- Front of the box where a robot's supply lines arrive; it carries the sockets. Origin at the box's middle.
- Box: 320 x 180 mm rim, corners of 9 mm, 160 deep. M4 threads at x = ±51 and ±152, y = ±82. A 3 mm foam gasket lies on the rim, with 2 mm spacers round the screws.
- Lines leave through the floor: motors at x = -72 and -42, data at 8, earth at -102, tool cable and air hose at x = 80, y = ±32.
- Motor socket: opening 35 x 112 mm, four M4 at 32 x 130 mm.
- Data socket: opening 35 x 48 mm, four M4 at 32 x 70 mm.
- Both sockets have a flange 43 mm wide and a lever reaching 34 mm to the side, from the socket's middle toward +x.
- Two M16 cable glands and an M8 earth stud.
- IP65, plugs pushed in by hand; 1,000 a year.

Each connector goes above its own way out or close beside it, so the cables need not cross inside the box. That puts the motor socket at x = -72, the data socket at x = 8 and the two gland holes, 16.5 mm each, at x = 80. Between the motor socket's lever and the data socket's flange 25 mm stay free for fingers. The earth stud sits at x = -128, beside the motor socket that it also earths.

The lid is one flat laser-cut blank. DC01 steel 2.5 mm thick is stiff enough to press the foam between screws about 100 mm apart along the edges. At the two short ends the span is 164 mm, so that is where the spray test should look first. The spacers stop the screws from crushing the foam.

Powder coating protects the steel. It is masked at the stud, because paint under the cable lugs would break the earth path.

CAD program (CadQuery, mm):

```python
"""Junction lid."""

import cadquery as cq

CLEARANCE = {3: 3.4, 4: 4.5, 5: 5.5, 6: 6.6, 8: 9, 10: 11, 12: 13.5, 16: 17.5, 24: 26}


def grid(xs, ys):
    return [(x, y) for x in xs for y in ys]


JUNCTION_SIZE = (320, 180)
BOX_CORNER = 9
SOCKETS = {"Motor socket": (-72, 112, 130), "Data socket": (8, 48, 70)}  # place, cut-out and screw pitch of sizes 24B and 6B
SOCKET_WIDE = 35
SOCKET_PITCH = 32
TOOL_INLETS = [(80, -32), (80, 32)]
J_THICK = 2.5
J_LID_SCREWS = grid((-152, -51, 51, 152), (-82, 82))
EARTH_STUD = (-128, -10)


def socket_screws(x, pitch):
    return grid((x - SOCKET_PITCH / 2, x + SOCKET_PITCH / 2), (-pitch / 2, pitch / 2))


result = (
    cq.Workplane("XY")
    .rect(*JUNCTION_SIZE)
    .extrude(J_THICK)
    .edges("|Z")
    .fillet(BOX_CORNER)
)

screws = J_LID_SCREWS + [hole for x, _, pitch in SOCKETS.values() for hole in socket_screws(x, pitch)]
for points, diameter in ((screws, CLEARANCE[4]), (TOOL_INLETS, 16.5), ([EARTH_STUD], CLEARANCE[8])):
    result = result.cut(cq.Workplane("XY").pushPoints(points).circle(diameter / 2).extrude(J_THICK))

for x, long, _ in SOCKETS.values():
    cutout = (
        cq.Workplane("XY")
        .center(x, 0)
        .rect(SOCKET_WIDE, long)
        .extrude(J_THICK)
        .edges("|Z")
        .fillet(3)
    )
    result = result.cut(cutout)
```
